A cable lug is clamped to a switchgear bushing, and an insulating plug is then screwed on behind it. One fastener has to hold both.

Starting from the bushing's contact face:
- forwards, an M16 thread 29 mm deep;
- backwards, the lug, 16 mm thick with a 17 mm hole; a washer of 2.8 mm; an M16 nut of 14.8 mm; then the plug's brass insert, tapped M16 to 25 mm deep, which seats on the nut and must be entered by 16 mm or more.

The fastener goes into the bushing first, on its own, and is tightened there. The nut then takes 55 N m, which pulls with 23 kN, and the plug 40 N m. The current flows through the lug's face, not through this part. It is sealed in rubber and warms to 90 °C. We need 20,000 a year.

At 23 kN an M16 thread, with 157 mm² of stress area, carries 146 MPa. Tempered 42CrMo4 bar leaves ample margin for an over-tightened nut. The part is turned and threaded from both ends, then zinc plated.

It is 77 mm long. The front thread is 26 mm, which leaves 3 mm free at the bottom of the bushing's hole. Behind the contact face 51 mm remain. Lug, washer and nut take 33.6, so 17.4 mm stand in the plug's insert.

The rear thread is 37 mm long and starts inside the lug, so the nut runs on full thread all the way.

For tightening there are two flats, 14 mm across and 10 long. They stand 2 to 12 mm behind the contact face, where a spanner reaches them before the lug arrives, and the lug's hole then covers them. Their section, 190 mm², is larger than the thread's. A 2 mm slot in the rear end takes a screwdriver. Both ends have 1.5 mm chamfers.

The part in CadQuery (millimetres):

```python
"""Stud; z runs backwards from its front end, and the bushing's contact face is at z = STUD_FRONT."""

import cadquery as cq

THREAD = 16
STUD_L, STUD_FRONT, STUD_REAR, STUD_CHAMFER = 77, 26, 37, 1.5
FLATS_AF, FLATS_L, STUD_SLOT_W, STUD_SLOT_DEPTH = 14, 10, 2, 3
FLATS_Z = (STUD_FRONT + STUD_L - STUD_REAR - FLATS_L) / 2

flats = (
    cq.Workplane("XY", origin=(0, 0, FLATS_Z))
    .rarray(1, FLATS_AF + THREAD, 1, 2)
    .rect(THREAD, THREAD)
    .extrude(FLATS_L)
)
slot = (
    cq.Workplane("XY", origin=(0, 0, STUD_L - STUD_SLOT_DEPTH))
    .rect(2 * THREAD, STUD_SLOT_W)
    .extrude(2 * STUD_SLOT_DEPTH)
)

result = (
    cq.Workplane("XY")
    .circle(THREAD / 2)
    .extrude(STUD_L)
    .edges("%CIRCLE")
    .chamfer(STUD_CHAMFER)
    .cut(flats)
    .cut(slot)
)
```
